In each large joint drive the cable comes out of a thin steel tube into a recess in the output, then bends away to the next link. The joint may turn up to 180° from its zero, and the tube's sawn edge would cut the insulation. Design a liner for the recess that prevents this.

With z = 0 at the recess's floor:

- the recess is 22.96 mm across and 10 mm deep;
- the tube is 8 mm outside with a 7.4 mm bore, and comes up through the floor from below. Its end must stop flush with the floor, and nothing else sets its height;
- the cable is two cores of up to 2 mm and a thin pair, all loose; in the waist three such cables share the tube. Their plugs, 3 mm across, must pass;
- the recess's rim lies inside the next link's bore, and nothing may stand above it.

The liner, tube and output turn together and can be bonded. No load but the cable's rubbing. Twelve drives a robot make 36,000 a year.

The cable needs a smooth way from a narrow tube to a wide mouth, so the liner is a trumpet. Its bore starts with a throat of 7 mm, 1 mm high, is 12 mm at half height and 20.5 mm at the rim, before the edge there is rounded. Above the throat it opens slowly first and faster later, at 32° and then 40° from the axis.

The throat keeps the cable off the tube's sawn edge. A bore that started at the tube's 7.4 mm and widened right from the floor would leave that edge bare, and the cable would take its first bend, of 25°, over it. The throat covers the sawn edge by 0.2 mm, and still by 0.05 mm if the liner is bonded 0.15 mm off centre. Its lower edge is rounded by 0.2 mm and its upper edge, over which the cable turns 32°, by 2 mm. The waist's three cables, laid flat on one another, need 6.8 mm and still pass. A cable drawn sideways bends on over the rim's inner edge, by up to 50°, toward the edge of the next link's bore, so the rim's inner edge is rounded by 1 mm.

PA6 is slippery and wears well against the insulation. At 36,000 a year it is moulded, in a plain two-plate mould: the bore widens upward from the throat, and the outside narrows below a short rim, where the mould parts. The lower half also forms the throat's rounded lower edge. It meets the core 0.2 mm above the floor, and no flash may stay on that line, since the cable rubs there.

The foot is 9.8 mm across. It stands on the floor and overlaps the tube's wall, so the tube stops against it. The rim is 22.66 mm across, which leaves 0.15 mm all round for adhesive, and it ends level with the recess.

CAD program (build123d, mm):

```python
"""Large cable bush."""

import math
from typing import NamedTuple
from build123d import *

Z = Vector(0, 0, 1)


class Drive(NamedTuple):
    """A joint module. z runs out of the output face, which is z = 0."""
    name: str
    d: float
    length: float
    stand: float  # the output face stands so far before the mounting face
    recess: float  # z of the floor of the output's recess for the cable
    screw: int
    circle: float  # screws of the housing
    nose: float  # its pilot
    flange: float
    hub_circle: float  # screws of the output
    pilot: float
    hub_r: float  # radius of a link's flange on it
    bearing: tuple  # bore, circle of its rollers, pilot in the housing, width
    bosses: tuple  # circle and diameter of the carrier's three bosses
    gear: tuple  # outside, length, module
    stages: tuple  # from the motor on: teeth of the sun, width of the teeth
    motor: tuple  # outside, stack, length over the windings, air gap diameter, rotor bore, rim
    rating: tuple  # the motor's N m, rated and peak, and its turns a minute
    rotor_bearing: tuple
    shank: float  # across the flats of the first sun's hexagon
    tube: float
    tail_bearing: tuple  # carries the tube's far end, and the output's magnet, in the rotor shaft
    dowels: tuple  # of the output: number, diameter, length, and how far they stand in the link


LARGE = Drive("Large", 78, 56, 5.5, -8, 4, 68, 58, 54, 40, 28, 26, (47, 54.5, 61, 8), (38, 6), (62, 13, 0.65), ((20, 3), (20, 6)), (70, 10, 20, 51, 40, 2), (0.75, 2.2, 5300), (15, 21, 4), 11, 8, (8, 14, 4), (1, 4, 10, 4))
TUBE_WALL = 0.3
PILOT_H = 2
PILOT_PLAY = 0.04
BUSH_PLAY = 0.3
BUSH_LIP, BUSH_THROAT = 0.2, 1  # the throat stands so far inside the tube's bore, to cover its sawn edge; the throat's height
TAP_DRILL = {2: 1.6, 2.5: 2.05, 3: 2.5, 4: 3.3, 5: 4.2}
POINT = 0.3  # length of a 118 degree drill's point, in diameters


def outline(corners, inset=0, height=0):
    """A closed wire through corners (u, v, radius), set in by inset."""
    points = [Vector(u, v, height) for u, v, _ in corners]
    hand = math.copysign(1, sum(a.X * b.Y - b.X * a.Y for a, b in zip(points, points[1:] + points[:1])))
    ways = [(b - a).normalized() for a, b in zip(points, points[1:] + points[:1])]
    turns = [math.atan2(a.cross(b).Z, a.dot(b)) for a, b in zip(ways[-1:] + ways, ways)]
    points = [p + Z.cross(a + b) * (hand * inset / (1 + a.dot(b))) for p, a, b in zip(points, ways[-1:] + ways, ways)]
    radii = [max(r - inset * math.copysign(1, turn * hand), 0.8) if r else 0 for (_, _, r), turn in zip(corners, turns)]
    legs = [r * math.tan(abs(turn) / 2) for r, turn in zip(radii, turns)]
    room = [min(1, ((b - a).length - 0.2) / max(p + q, 1e-9)) for a, b, p, q in zip(points, points[1:] + points[:1], legs, legs[1:] + legs[:1])]
    ends, edges = [], []
    for k, point in enumerate(points):
        leg = legs[k] * min(room[k - 1], room[k])
        ends.append((point - ways[k - 1] * leg, point + ways[k] * leg))
    for k, (start, end) in enumerate(ends):
        if radii[k]:
            edges.append(Edge.make_tangent_arc(start, ways[k - 1], end))
        edges.append(Edge.make_line(end, ends[(k + 1) % len(ends)][0]))
    return Wire(edges)


def spun(profile, at=Plane.XY):
    """A solid of revolution from (radius, height, corner radius) or (radius, height)."""
    corners = [(*p, 0)[:3] for p in profile]
    return at * Solid.revolve(Plane.XZ * Face(outline(corners)), 360, Axis.Z)


def revolved(profile, bores=()):
    """A turned piece: its half section (radius, z) revolved about z, then its holes."""
    with BuildPart() as part:
        with BuildSketch(Plane.XZ):
            with BuildLine():
                Polyline(*profile, close=True)
            make_face()
        revolve(axis=Axis.Z)
        if bores:
            add([drilled(bore) for bore in bores], mode=Mode.SUBTRACT)
    return part.part


class Casting(NamedTuple):
    """A die casting, the way that its die opens, and what is machined. cores, steps: steel of the ejector half, and of the cover half, that reaches past the parting; slides: (steel, the way it draws)."""
    blank: Solid
    pull: Vector
    parting: float
    cuts: list
    bores: list
    cores: tuple = ()
    slides: tuple = ()
    steps: tuple = ()


def drilled(bore):
    """What drill, tap and countersink take out."""
    at, way, d, depth, sink, ream, thread, lead = bore
    core = (TAP_DRILL[d] if thread else d) / 2
    steps = [(sink / 2 + lead, -lead), (d / 2, (sink - d) / 2)] if sink else [(d / 2, -lead)]
    steps += [(d / 2, thread), (core, thread)] if thread else []
    steps += [(core, depth), *([(core - 0.1, depth)] if ream else [])]
    return spun([(0, -lead), *steps, (0, steps[-1][1] + 2 * POINT * steps[-1][0])], Plane(origin=at, z_dir=way))


def bush_moulding(drive):
    """A trumpet in the output's recess, over which the cable leaves the tube; and the mould's core, which ends above the throat's lower edge."""
    foot, tube, rim = drive.recess, drive.tube / 2 - TUBE_WALL, (drive.pilot - PILOT_PLAY - BUSH_PLAY) / 2 - 2.5
    throat, middle, half = tube - BUSH_LIP, tube + 0.3 * (rim - tube), (foot + PILOT_H) / 2
    bore = [(throat, foot + BUSH_THROAT, 2), (middle, half), (rim - 1.1, PILOT_H, 1), (rim, PILOT_H)]
    outside = [(rim, -0.5), (middle + 1.3, half - 0.3), (tube + 1.2, foot)]
    with BuildPart() as blank:
        add(spun([(throat, foot), *bore, *outside]))
        fillet(blank.edges().filter_by(GeomType.CIRCLE).group_by(Axis.Z)[0].sort_by(SortBy.LENGTH)[0], BUSH_LIP)  # the throat's lower edge
    core = spun([(0, foot + BUSH_LIP), (throat, foot + BUSH_LIP), *bore, (rim, PILOT_H + 1), (0, PILOT_H + 1)])
    return Casting(blank.part, Z, -0.5, [], []), core


drive = LARGE

result = bush_moulding(drive)[0].blank
```
